- Job: hold a disposable twelve-well insert on a lab bench and catch a 3 ml leak.
- Datum: centre of the flange's underside.
- Insert: flange 141 × 40 × 0.6 mm, corners 3.5 mm. Body below is 108.5 × 29.8 mm, with long sides leaning in 20° to 21 mm down. A round keel, 4.6 mm wide, ends 23.2 mm down; it is 108.1 mm long, with its end edges rounded to 1.1 mm. Tab ribs reach 64 mm from centre, 1.2 mm down.
- Sister insert: same flange; body 120 × 28 mm, 20 mm deep, sides leaning 25°. Round corner spouts, 7 mm wide, start 67 and 17 mm from the centre lines and fall inward at 22°.
- Load: 20 N down through the flange.
- Gloved fingertips, 15 mm wide, must reach under the flange's long edges.
- Wiped with ethanol or dilute bleach; 4 to 40 °C.
- Envelope 170 × 60 × 32 mm; 10,000 a year.

The flange needs a flat rim, and a leak needs a closed vessel below it. I mould both in one ABS shell, 1.5 mm thick and open underneath, so a two-plate tool without slides can make it. The skirt has 3° of draft and ends in a 3 mm bead that stiffens the free edge.

The rim stands 26 mm up. A 2 mm lip leaves the flange 0.3 mm a side and leans out 24° to lead it in. The basin's long walls lean 20° like the insert's, and its V floor passes 0.5 mm under the keel. Scallops bare 18 mm of each long edge, and sloping corner recesses of 4.5 mm radius clear the spouts.

The basin's ends lean 25° and close in on the keel, which centres the insert lengthwise as it descends. They stop 0.3 mm short of the keel's rounded ends, so the flange lands on the rim alone.

The part in CadQuery (millimetres):

```python
"""Base. z = 0 is the bench; the brief's datum, the centre of the flange's underside, is at z = 26."""

from math import cos, radians, sqrt, tan
import cadquery as cq

FLANGE_L = 141
FLANGE_W = 40
SKIN, ROOT_R = 0.6, 0.25  # the insert's wall, and the small blend of both pieces
WELL_W = 29
WELL_LEAN = 20  # long sides of the insert's body, and of the basin round it
WELL_DEPTH = 23
FOOT_L, FOOT_W, FOOT_R = 151, 50, 7.5
BEAD_W, BEAD_H, BEAD_R = 1.5, 3, 1.4
HEIGHT, RIM_Z = 28, 26
WALL = 1.5  # a shell, open underneath
SKIRT_DRAFT = 3
SHOULDER_Z, SHOULDER_LEAN, SHOULDER_R = 24, 9, 25
LIP_R, LIP_GAP, LIP_RAMP = 0.25, 34, 17
LIP_LEAN = 24  # its inner face takes the flange over from the basin's walls and leads it home
SEAT_R, EDGE_R = 3, 0.4
SCALLOP_R, SCALLOP_Y, SCALLOP_LEAN = 28, 18.4, 23
BASIN_L, BASIN_R = 130.2, 3.5
BASIN_END_LEAN = 25  # the ends close in on the insert's keel and centre it lengthwise
BASIN_DEPTH, BASIN_SLOPE, BASIN_BLEND = 23.4, 12, 1  # closed V floor, which keeps a spill
RECESS_X, RECESS_Y = 68, 17.8  # tip of a corner recess, for the spouts of single-trough inserts
RECESS_R, RECESS_L, RECESS_SLOPE = 4.5, 13, 22
PLAY = 0.3  # flange to lip, each side
HANG = 0.3  # wells to basin
SEAT_Z = RIM_Z + SKIN


def slope(angle):
    return tan(radians(angle))


def across(thickness, angle):
    """A leaning wall's thickness, measured square to the axis that it leans from."""
    return thickness / cos(radians(angle))


def rounded(length, width, radius):
    """A rectangle with rounded corners."""
    return cq.Sketch().rect(length, width).vertices().fillet(radius)


def vee(grow, depth, floor_slope):
    """Corners of a section with a well's leaning walls and a V floor, grown outward; its mouth is at 0."""
    y, z = WELL_W / 2 + across(grow, WELL_LEAN), depth + across(grow, floor_slope)
    knee = (y - z * slope(WELL_LEAN)) / (1 - slope(WELL_LEAN) * slope(floor_slope))
    knee_z = knee * slope(floor_slope) - z
    return [(0, -z), (knee, knee_z), (y, 0), (-y, 0), (-knee, knee_z)]


def tub(section, length, end_lean, corner, blend):
    """A section between two leaning ends, rounded at its corners and round its floor."""
    reach = 2 * WELL_DEPTH
    top, bottom = length / 2 + reach * slope(end_lean), length / 2 - reach * slope(end_lean)
    ends = (
        cq.Workplane("XZ", origin=(0, WELL_W, 0))
        .polyline([(-top, reach), (top, reach), (bottom, -reach), (-bottom, -reach)])
        .close()
        .extrude(2 * WELL_W)
    )
    return (
        cq.Workplane("YZ", origin=(-length, 0, 0))
        .polyline(section)
        .close()
        .extrude(2 * length)
        .edges("<Z")
        .fillet(blend)
        .intersect(ends)
        .edges()
        .filter(lambda e: e.BoundingBox().zlen > WELL_DEPTH / 2)
        .fillet(corner)
        .edges("|X")
        .edges(">>Z[-2]")
        .fillet(blend)
    )


def basin(wall):
    """The basin with its four corner recesses, grown by wall."""
    section = vee(SKIN + HANG + wall, BASIN_DEPTH, BASIN_SLOPE)
    hollow = tub(section, BASIN_L + 2 * across(wall, BASIN_END_LEAN), BASIN_END_LEAN, BASIN_R + wall, BASIN_BLEND + wall)
    down = cq.Plane(
        origin=(RECESS_X, RECESS_Y, RIM_Z),
        xDir=(1, -1, 0),
        normal=(-1, -1, -2 ** 0.5 * slope(RECESS_SLOPE)),
    )
    above = cq.Workplane("XY", origin=(0, 0, RIM_Z)).rect(2 * FOOT_L, 2 * FOOT_W).extrude(HEIGHT)
    return (
        cq.Workplane(down)
        .workplane(offset=-RECESS_L)
        .center(0, RECESS_R)
        .circle(RECESS_R + wall)
        .extrude(2 * RECESS_L)
        .mirror("XZ", union=True)
        .mirror("YZ", union=True)
        .union(hollow.translate((0, 0, SEAT_Z)))
        .cut(above)
    )


def scallops(wall):
    """The two finger scallops, grown by wall."""
    lean = cq.Plane(origin=(0, SCALLOP_Y, RIM_Z), xDir=(1, 0, 0), normal=(0, -slope(SCALLOP_LEAN), 1))
    return (
        cq.Workplane(lean)
        .workplane(offset=-HEIGHT / 2)
        .center(0, SCALLOP_R)
        .circle(SCALLOP_R + wall)
        .extrude(HEIGHT)
        .mirror("XZ", union=True)
    )


def underside():
    """The room under the base, between skirt and basin."""
    inset = BEAD_W + WALL
    return (
        cq.Workplane("XY")
        .placeSketch(rounded(FOOT_L - 2 * inset, FOOT_W - 2 * inset, FOOT_R - inset))
        .extrude(RIM_Z - WALL, taper=SKIRT_DRAFT)
        .cut(basin(WALL))
        .cut(scallops(WALL))
        .faces(">Z")
        .edges()
        .fillet(ROOT_R)
    )


hollow, room, dents = basin(0), underside(), scallops(0)
lip_x = LIP_GAP / 2 + LIP_RAMP

# Skirt, curving in at the top
inset = BEAD_W + SHOULDER_Z * slope(SKIRT_DRAFT)
shoulder = (
    cq.Workplane("XY", origin=(0, 0, SHOULDER_Z))
    .placeSketch(rounded(FOOT_L - 2 * inset, FOOT_W - 2 * inset, FOOT_R - inset))
    .extrude(HEIGHT - SHOULDER_Z, taper=SHOULDER_LEAN)
)
base = (
    cq.Workplane("XY")
    .placeSketch(rounded(FOOT_L - 2 * BEAD_W, FOOT_W - 2 * BEAD_W, FOOT_R - BEAD_W))
    .extrude(SHOULDER_Z, taper=SKIRT_DRAFT)
    .union(shoulder)
    .edges(cq.selectors.BoxSelector((-FOOT_L, -FOOT_W, SHOULDER_Z - 0.1), (FOOT_L, FOOT_W, SHOULDER_Z + 0.1)))
    .fillet(SHOULDER_R)
)

# Foot bead
bead = (
    cq.Workplane("XY")
    .placeSketch(rounded(FOOT_L, FOOT_W, FOOT_R))
    .extrude(BEAD_H)
    .faces("|Z")
    .edges()
    .fillet(BEAD_R)
)
base = base.union(bead)
ledge = base.faces("|Z").faces(">>Z[-2]").val()
base = base.newObject(ledge.innerWires()).edges().fillet(ROOT_R)

# The top sinks to the rim toward the middle
sink = HEIGHT - RIM_Z
ramp_r = (LIP_RAMP ** 2 + sink ** 2) / (2 * sink)
mid_x = lip_x - LIP_RAMP / 2
mid_z = HEIGHT - ramp_r + sqrt(ramp_r ** 2 - (LIP_RAMP / 2) ** 2)
dip = (
    cq.Workplane("XZ", origin=(0, FOOT_W, 0))
    .moveTo(-lip_x, HEIGHT + 1)
    .lineTo(lip_x, HEIGHT + 1)
    .lineTo(lip_x, HEIGHT)
    .threePointArc((mid_x, mid_z), (LIP_GAP / 2, RIM_Z))
    .lineTo(-LIP_GAP / 2, RIM_Z)
    .threePointArc((-mid_x, mid_z), (-lip_x, HEIGHT))
    .close()
    .extrude(2 * FOOT_W)
)
base = (
    base.cut(dip)
    .edges()
    .filter(lambda e: e.Center().z > RIM_Z - 0.1 and abs(e.Center().y) > FLANGE_W / 2)
    .fillet(LIP_R)
)

# Seat for the flange, which leaves the lip standing round it
seat = (
    cq.Workplane("XY", origin=(0, 0, RIM_Z))
    .placeSketch(rounded(FLANGE_L + 2 * PLAY, FLANGE_W + 2 * PLAY, SEAT_R))
    .extrude(HEIGHT - RIM_Z, taper=-LIP_LEAN)
)
lip_y = FLANGE_W / 2 + PLAY + (HEIGHT - RIM_Z) * slope(LIP_LEAN)
base = (
    base.cut(seat)
    .edges("|X")
    .edges(cq.selectors.BoxSelector((-FOOT_L, -lip_y - 0.1, HEIGHT - 0.1), (FOOT_L, lip_y + 0.1, HEIGHT + 0.1)))
    .fillet(LIP_R)
)

# Finger scallops
base = (
    base.cut(dents)
    .faces("%CYLINDER")
    .faces(cq.selectors.BoxSelector((-1, -FOOT_W, SHOULDER_Z / 2), (1, FOOT_W, HEIGHT)))
    .edges()
    .fillet(EDGE_R)
)

# Basin and open underside
base = base.cut(hollow)
rim = base.faces("|Z").faces(cq.selectors.BoxSelector((-1, -1, RIM_Z - 0.1), (1, 1, RIM_Z + 0.1))).val()
base = base.newObject(rim.innerWires()).edges().fillet(EDGE_R)
base = base.cut(room)

result = base
```
